A gantry's bridge lies across two carriages, one at each end. This part sits under a bridge end and joins it to the carriage. Sizes are from the middle of the carriage's four M8 threads, u along the bridge and v across it.

- Bridge: steel tube 152.4 mm wide, permanently joined on top.
- Carriage: flat, with M8 threads at u ±60, v ±89 mm. The screws have 16 mm washers and are tightened to 20 N m.
- An 8 mm dowel stands 12 mm out of each carriage at u -20: at v -89 on the left one, at v +89 on the right one.
- Each carriage ends at v -100. A striker for the end stop's buffer is screwed to that end face, from u -7 to 43, and stands 10 mm above the carriage's top.
- The left end fixes the bridge's place. The right end must accept 1.5 mm of error in the span, either way, yet hold firm across the bridge.
- One part for both ends, 60 a year.
- Load: 1.3 kN down, and 15 kN along v in a run against the end stops.

The dowels stand at opposite edges, so one plate can hold both answers: a round hole for the left carriage and a slot for the right one. Each end uses its own and leaves the other empty.

Both are 8.03 mm wide. The slot's end centres are 3 mm apart along the bridge, which gives the 1.5 mm either way but only 0.03 mm of play across. The four screw holes are 11 mm, so an M8 screw can shift by the same 1.5 mm under its washer.

In an end stop the screws hold about 7.5 kN by friction. The dowel takes the rest, at roughly 150 MPa in shear.

The plate is S235, 160 x 199 mm, from 12.7 mm stock. That takes the dowel's full 12 mm and leaves room for the screws beside the tube. The slot and hole are milled. After welding, 0.3 mm is ground off the underside, since heat pulls the plate out of flat, and the dowel's hole is reamed and its slot milled to size.

The plate runs from v -99 to 100, so its edge beside the round hole stands 1 mm clear of the striker. An edge at v -100 would be flush with the carriage's end and leave no gap, and a plate cut slightly long there wouldn't go down onto the carriage. The screws' washers reach v -97, so they still lie wholly on the plate.

CAD program (CadQuery, mm):

```python
"""Bridge seat plate. The left carriage's dowel stands in the round hole, the right one's in the slot.
Drawn upside down: z = 0 is the face under the bridge, x is u, and y runs against v."""

import cadquery as cq

DOWEL_PLAY = 0.03
SKIM = 0.3  # seat plates are welded clamped to a flat table and then ground, where a portal mill would cut them
SEAT_R = 4
BRIDGE_SEAT_W, BRIDGE_SEAT_L, BRIDGE_SEAT_STOCK = 160, 199, 12.7
BRIDGE_SEAT_MID = -0.5  # the plate's middle in y: the edge beside the round hole stays 1 clear of the carriage's striker
BRIDGE_SEAT_T = BRIDGE_SEAT_STOCK - SKIM
BRIDGE_FLOAT = 1.5  # each way along the bridge, at its right end, for the error of the frame's span
MOUNT_BOLTS = (120, 178)
MOUNT_DOWEL_D = 8
MOUNT_DOWEL_X = -20


def grid(pitch_x, pitch_y, x=0, y=0):
    """Four points round (x, y)."""
    return [(x + i * pitch_x / 2, y + j * pitch_y / 2) for i in (-1, 1) for j in (-1, 1)]


def row(pitch, count, middle=0):
    return [middle + (k - (count - 1) / 2) * pitch for k in range(count)]


MOUNT_DOWELS = [(MOUNT_DOWEL_X, y) for y in row(MOUNT_BOLTS[1], 2)]
SEAT_SLOT_AT, SEAT_DOWEL_AT = MOUNT_DOWELS  # in the bridge seat, which lies face down
SEAT_HOLE_D = 8 + 2 * BRIDGE_FLOAT


def flat_plate(width, length, thickness, radius):
    """A plate on z = 0."""
    return (
        cq.Workplane("XY")
        .box(width, length, thickness, centered=(True, True, False))
        .edges("|Z")
        .fillet(radius)
    )


holes = [(SEAT_HOLE_D, grid(*MOUNT_BOLTS)), (MOUNT_DOWEL_D + DOWEL_PLAY, [SEAT_DOWEL_AT])]
seat = flat_plate(BRIDGE_SEAT_W, BRIDGE_SEAT_L, BRIDGE_SEAT_T, SEAT_R).translate((0, BRIDGE_SEAT_MID, 0))
for d, points in holes:  # from the middle of the carriage's threads, not of the plate
    seat = seat.cut(cq.Workplane("XY").pushPoints(points).circle(d / 2).extrude(BRIDGE_SEAT_T))
slot = (
    cq.Workplane("XY")
    .pushPoints([SEAT_SLOT_AT])
    .slot2D(2 * BRIDGE_FLOAT + MOUNT_DOWEL_D + DOWEL_PLAY, MOUNT_DOWEL_D + DOWEL_PLAY)
    .extrude(BRIDGE_SEAT_T)
)

result = seat.cut(slot)
```
